Four small holders in each router chassis, 12,000 a year, carry the hinge ends of its air flaps. One holder takes two spindle ends, one above the other.

Datum: the flat rear face of a 1.2 mm steel plate, on the holder's centreline, midway between the spindles. The spindles are 2 mm thick, lie sideways at 9.5 above and below the datum, and have their axes 1.15 off the plate. They reach 6 mm beyond the flap's end, which stands 4.75 from your centreline and needs 0.75 of end play there. The flaps must swing freely on less than a newton, in air of up to 60 °C, and the holder must not feed a fire.

You may hole the plate where you like. On the outer holders, a 2.4 mm blind rivet is later pushed in sideways, 2.5 above the datum and 5.8 off the plate, to within 2 mm of your centreline. Beside the holder there is 5.5 mm of room from the centreline, and above it 12.6 mm from the datum.

The plate itself can be half of each bearing. The keeper then needs only two channels open toward the plate, 2.3 mm wide and deep, which trap the 2 mm spindles. A mould forms them with a plain core and no slides, so it is a moulding in flame-retardant PC-ABS.

It is 8 mm wide, which leaves the flap its 0.75 mm of play. The base is 1.5 mm thick and the bearing housings stand 3.8 mm high, under the incoming rivet. The walls taper by 3 degrees.

One thread-forming screw from the plate's far side holds it, in a boss 7.5 mm high. At mid-height that boss would stand in the rivet's way, so it sits 2.5 mm below the datum, 5 mm from the rivet's line, and clears it by 0.5 mm. One screw would let the part turn, so a 2.4 mm peg enters the plate 16 mm below the datum, 13.5 mm from the screw.

CAD program (CadQuery, mm):

```python
"""Flap keeper. Holds the ends of two flaps' spindles against the bulkhead (z = 0). A peg keeps it from turning on its screw."""

import cadquery as cq

T = 1.2
SINK = {3: (4.6, 6.3), 4: (5.5, 8.4)}  # hole and full cone of a countersunk screw, DIN 965
GUIDE_BOSS = 6
GUIDE_PILOT = 2.5
DRAFT = 1
FLAP_Z = (63.5, 82.5)
BEARING = 2.3
KEEPER_W, KEEPER_WALL, KEEPER_BOSS, KEEPER_DRAFT, PEG_D, PEG_DROP = 8, 1.5, 7.5, 3, 2.4, 16
BOSS_DROP = 2.5  # the boss stands so far below the datum, clear of the rivet that comes in sideways
PLAY = 0.3

half = (FLAP_Z[1] - FLAP_Z[0]) / 2
length = half + PEG_DROP + PEG_D
keeper = (
    cq.Workplane("XY")
    .moveTo(0, half - length / 2)
    .rect(KEEPER_W, length)
    .extrude(KEEPER_WALL, taper=KEEPER_DRAFT)
    .pushPoints([(0, -half), (0, half)])
    .rect(KEEPER_W, BEARING + 2 * KEEPER_WALL)
    .extrude(BEARING + KEEPER_WALL, taper=KEEPER_DRAFT)
    .moveTo(0, -BOSS_DROP)
    .circle(GUIDE_BOSS / 2 + PLAY)
    .extrude(KEEPER_BOSS, taper=DRAFT)
)
bearings = (
    cq.Workplane("YZ")
    .pushPoints([(-half, 0), (half, 0)])
    .slot2D(2 * BEARING, BEARING, 90)
    .extrude(KEEPER_W, both=True)
)
peg = cq.Workplane("XY").moveTo(0, -PEG_DROP).circle(PEG_D / 2).extrude(-T)
keeper = (
    keeper.cut(bearings)
    .union(peg)
    .copyWorkplane(cq.Workplane("YX", origin=(0, -BOSS_DROP, 0)))
    .cskHole(GUIDE_PILOT, SINK[3][1] - 2 * T, 90)
)

result = keeper
```
